The rod that carries the moving contact of a vacuum interrupter takes 1250 A, 25 kA for 4 s, and 3.1 kN of thrust, over a 22 mm stroke. Measured from the back of the contact cup, which has a 24 mm hole through its 9 mm floor, a 1 mm shield (36 mm bore) is brazed to the rod at 97 mm, and the bellows (44 mm bore) to the shield. With the contacts open, a plastic bush guides it from 158 to 201 mm. The rod ends at 275 mm, and a current clamp 26 mm high grips that end. A steel insert, 16 mm across and 36 mm long, is brazed into the end face. The bellows must never be twisted; the bores of bush and clamp are made to suit. Three per breaker, 1,200 a year.

Current, vacuum and brazing all point to oxygen-free copper. Inside the vacuum 30 mm is enough: 1.8 A/mm² in service, and about 25 K of heating from 25 kA in 4 s. A head 44 mm across and 5 mm thick seats the shield, which carries the bellows.

Beyond the head the stem grows to 36 mm for the bush. A flat 16 mm from the axis runs along this part, long enough for the whole stroke, and a matching bush then stops it turning. The last 26 mm drop back to 30 mm, so the clamp seats against a shoulder. A spigot enters the cup, and a reamed blind hole 36.5 mm deep takes the insert.

It is turned against a tailstock because it is slender and soft. The clamped end is silvered after the furnace, which would spoil the silver.

The part in OpenSCAD (millimetres):

```openscad
// Moving stem. z runs from the middle of the open interrupter toward the clamped end;
// the back of the contact cup lies at z = 43 (CUP_BACK).

$fn = 96;

RUN = 0.05;
BOTTLE_Z = 1302;
GAP = 22;
CHAMBER_END = 64;
SEAL_RING = [96, 94, 6];
CERAMIC_FROM = CHAMBER_END + SEAL_RING[2];
CERAMIC_LENGTH = 144;
CERAMIC_TO = CERAMIC_FROM + CERAMIC_LENGTH;
SHIELD_T = 1;
END_PLATE_AT = CERAMIC_TO + SEAL_RING[2] + SHIELD_T;
CONTACT_T = 6;
CUP_H = 26;
CUP_BACK = GAP / 2 + CONTACT_T + CUP_H;
STEM_D = 36;
STEM_END_D = 30;
STEM_END_Z = 984;
SPIGOT_D = 24;
SPIGOT_L = 6;
STEM_FLAT = 16;
STEM_FLAT_FROM = 190;
STEM_HEAD_D = 44;
STEM_HEAD_T = 5;
STEM_INSERT_D = 16;
STEM_INSERT_L = 36;
STEM_END = BOTTLE_Z - STEM_END_Z;
BELLOWS = [62, 9, 80];  // outside, depth of fold, fitted length
CLAMP_H = 26;
eps = 0.01;

// A stepped shaft along z; a step is [diameter, where it ends]. lead is the chamfer of both ends.
module shaft(start, steps, lead = 0.5) {
    last = len(steps) - 1;
    rotate_extrude()
        polygon([
            [0, start],
            [steps[0][0] / 2 - lead, start],
            [steps[0][0] / 2, start + lead],
            for (k = [0 : 1 : last - 1])
                each [[steps[k][0] / 2, steps[k][1]], [steps[k + 1][0] / 2, steps[k][1]]],
            [steps[last][0] / 2, steps[last][1] - lead],
            [steps[last][0] / 2 - lead, steps[last][1]],
            [0, steps[last][1]]
        ]);
}

// Blind seat; the drill goes 1 deeper than the reamer.
module ream(d, depth) {
    r = d / 2 - 0.1;
    rotate_extrude()
        polygon([
            [0, -eps], [d / 2, -eps], [d / 2, depth], [r, depth],
            [r, depth + 1], [0, depth + 1 + 0.6 * r]
        ]);
}

collar = END_PLATE_AT - BELLOWS[2] - SHIELD_T;

difference() {
    shaft(CUP_BACK - SPIGOT_L, [
        [SPIGOT_D - RUN, CUP_BACK],
        [STEM_END_D, collar - STEM_HEAD_T],
        [STEM_HEAD_D, collar],
        [STEM_D - RUN, STEM_END - CLAMP_H],
        [STEM_END_D, STEM_END]
    ]);

    // the flat keeps the bellows from being twisted
    translate([STEM_FLAT, -20, STEM_FLAT_FROM])
        cube([4, 40, STEM_END - STEM_FLAT_FROM]);

    translate([0, 0, STEM_END])
        rotate([180, 0, 0])
            ream(STEM_INSERT_D, STEM_INSERT_L + 0.5);
}
```
